A pin is wanted that carries the push of a pneumatic piston down to the gripper jaw sliding below it, 100 a year. Measured from the piston's axis, its 16 mm bore in the piston ends 2 mm above, with an M6 thread going on 14 mm deeper; past its lead-in, the bore begins 22.8 mm below. The jaw has a 16 mm reamed hole from 45 to 66.5 mm below the axis, and nothing may stand out under it. If the workpiece is fixed off centre, one pin takes the force of two pistons, 2.7 kN, across the gap. It is fitted from below and must come out again for service.

The gap makes this a bending problem. From the mouth of the piston's bore to the middle of the jaw is 33 mm, so 2,690 N gives 89 N m. On a 16 mm pin with a 6.6 mm hole (section modulus 390 mm³) that is about 228 MPa. Plain mild steel would be near its yield point, so I turn the pin from 42CrMo4.

It is 66 mm long: it fills the piston's seat and ends 2.5 mm short of the jaw's underside. At 15.97 mm it slides in by hand with 0.03 mm of play.

An M6 screw through the middle pulls it against the bottom of its seat. The head sits in a counterbore 8 mm deep at the lower end, reached from below. Both ends have 0.5 mm chamfers to find the holes.

The model, in OpenSCAD:

```openscad
// Driver pin. Its origin is the middle of its lower end, 64 mm below the piston's axis; Z points up to the piston.

$fn = 96;

M6_CLEAR = 6.6;
M6_SINK = 11;
LEAD = 0.5;  // chamfer at both ends of the pin
DRIVER_D = 16;
DRIVER_L = 66;
DRIVER_PLAY = 0.03;
DRIVER_SINK = 8;
eps = 0.01;

module chamfered_cylinder(r, h, lead) {
    rotate_extrude()
        polygon([[0, 0], [r - lead, 0], [r, lead], [r, h - lead], [r - lead, h], [0, h]]);
}

module counterbored(clear, sink_d, sink, thickness) {
    translate([0, 0, -eps]) {
        cylinder(d = sink_d, h = sink + eps);
        cylinder(d = clear, h = thickness + 2 * eps);
    }
}

module driver_pin() {
    difference() {
        chamfered_cylinder((DRIVER_D - DRIVER_PLAY) / 2, DRIVER_L, LEAD);
        counterbored(M6_CLEAR, M6_SINK, DRIVER_SINK, DRIVER_L);
    }
}

driver_pin();
```
